Two cheeks carry the axle of a belt's idler pulley at the end of a beam. Take the axle's working position as datum.

- The beam's steel end plate lies 73 mm behind it, and the cheek is fixed there for good.
- The cheeks' inner faces stand 71 mm apart. The axle is 20 mm round, with flats for its tensioning nuts that begin 51 mm from the middle.
- Pulley and axle go in as one assembled unit, from the outer end.
- The axle must slide 5 mm out for tension and at least 15 mm in to slacken the belt.

Screws outside the cheeks take the belt's pull. What is left is the idler's weight, about 1.5 kg, and a knock of 500 N across. The faces get painted. 24 a year.

An open fork answers the assembly: the axle slides in from the end with its pulley on. The slot is 20.6 mm wide, so 0.6 mm remains for paint and for a weld that draws a little. Its floor lies 28 mm behind the datum, which lets the axle retreat 18 mm.

The flats allow a cheek of up to 15.5 mm, and 15 mm plate is the nearest stock. The fork is 150 mm high at the end plate. A 500 N knock at the axle gives 500 × 73 / 5,625 = 6.5 MPa there, so stiffness and a long weld matter more than strength.

S235 plate welds to the end plate and is laser-cut in one pass, slot included. The slot's mouth has 3 mm radii, so the axle finds its way in.

The part in build123d (millimetres):

```python
"""Idler cheek."""

from functools import cache
from build123d import *

END_T = 12
PULLEY_OUT = 85
FORK_T = 15
FORK_H = 150
AXLE_D = 20
FORK_L = PULLEY_OUT - END_T


def rounded(*corners):
    """An outline through corners (x, y) or (x, y, radius), counter-clockwise."""
    with BuildSketch() as outline:
        Polygon(*[c[:2] for c in corners], align=None)
        for x, y, radius in (c for c in corners if len(c) > 2):
            fillet(outline.vertices().sort_by_distance((x, y, 0))[0], radius)
    return outline.sketch


@cache
def make_idler_cheek():
    """Two carry the idler's axle, which slides in the slot"""
    nose, half, slot = 70, FORK_H / 2, AXLE_D / 2 + 0.3
    with BuildPart() as cheek:
        extrude(rounded((-FORK_L, -half), (nose, -half, 12), (nose, -slot, 3), (-28, -slot, 8), (-28, slot, 8), (nose, slot, 3), (nose, half, 12), (-FORK_L, half)), amount=FORK_T)
    return cheek.part


result = make_idler_cheek()
```
